We need a hub that joins a 152.4 mm robot wheel to its shaft. Take the wheel's inner face as datum, outward positive.

The wheel is 46 mm wide with a 27 mm bore. Six M4 screws on a 50 mm circle pass through it from outside and reach 9 mm past the datum toward the robot. The 12 mm shaft comes from the robot and ends at +10 mm. It has a flat 1 mm deep and 10 mm long, centred at −18 mm and midway between two wheel screws. The robot's wall lies at −31 mm.

Peak torque is 3.1 N m. The wheel carries up to 196 N at its middle, with 41 N sideways at the tread. The wheel must run true, always sit at the same distance from the robot, and come off with a hand key. Use is indoors. Four a year.

Running true means that bore, wheel seat and pilot must share one axis, so the hub is turned from 6061-T6 bar. This alloy also takes threads well.

A 62 mm flange backs the wheel well outside the screw circle. It is 9 mm thick, so the M4 screws use their whole reach in thread and no nuts are needed. At 3.1 N m they share 3.1 / 0.025 = 124 N, about 21 N each. A 26.7 mm pilot, 12 mm long, centres the wheel with 0.3 mm of play.

The bore grips 36 mm of shaft, three diameters, against the wheel's tilting load. It ends in a 2 mm floor at +10 mm. The shaft stops there, which sets the wheel's distance without measuring. An 8 mm hole in the floor lets the air out.

The 28 mm boss gives an M6 set screw 8 mm of thread over the shaft's flat. It ends at −26 mm, 5 mm short of the robot's wall.

CAD program (FreeCAD, mm):

```python
"""Wheel hub. The wheel bears on z = 0; the set screw lies on +x, between two wheel screws."""

import math

import FreeCAD as App
import Part
from FreeCAD import Vector

WHEEL_BORE, WHEEL_PCD, WHEEL_SCREWS = 27, 50, 6
HUB_D, HUB_L, HUB_FLANGE_D, HUB_FLANGE_T, HUB_PILOT_L = 28, 17, 62, 9, 12
HUB_FLOOR, HUB_VENT, HUB_SCREW_Z, PILOT_PLAY = 2, 8, 8, 0.3
SHAFT_BORE = 12
HUB_SCREW = -HUB_FLANGE_T - HUB_L + HUB_SCREW_Z


def turned(points):
    """The half section (radius, z) of a round piece."""
    corners = [Vector(r, 0, z) for r, z in points]
    return Part.Face(Part.makePolygon(corners + corners[:1]))


back, c = -HUB_FLANGE_T - HUB_L, 0.5
pilot, flange, boss, bore = (WHEEL_BORE - PILOT_PLAY) / 2, HUB_FLANGE_D / 2, HUB_D / 2, SHAFT_BORE / 2
section = turned([(bore + c, back), (boss - c, back), (boss, back + c), (boss, -HUB_FLANGE_T), (flange - c, -HUB_FLANGE_T), (flange, c - HUB_FLANGE_T), (flange, -c), (flange - c, 0), (pilot, 0),
                  (pilot, HUB_PILOT_L - c), (pilot - c, HUB_PILOT_L), (HUB_VENT / 2, HUB_PILOT_L), (HUB_VENT / 2, HUB_PILOT_L - HUB_FLOOR), (bore, HUB_PILOT_L - HUB_FLOOR), (bore, back + c)])
hub = section.revolve(Vector(0, 0, 0), Vector(0, 0, 1), 360)

holes = []
for i in range(WHEEL_SCREWS):
    angle = math.radians((2 * i + 1) * 180 / WHEEL_SCREWS)
    x, y = WHEEL_PCD / 2 * math.cos(angle), WHEEL_PCD / 2 * math.sin(angle)
    holes.append(Part.makeCylinder(4 / 2, HUB_FLANGE_T + 2, Vector(x, y, -HUB_FLANGE_T - 1)))
holes.append(Part.makeCylinder(6 / 2, HUB_D, Vector(0, 0, HUB_SCREW), Vector(1, 0, 0)))

result = hub.cut(holes)
Part.show(result)
```
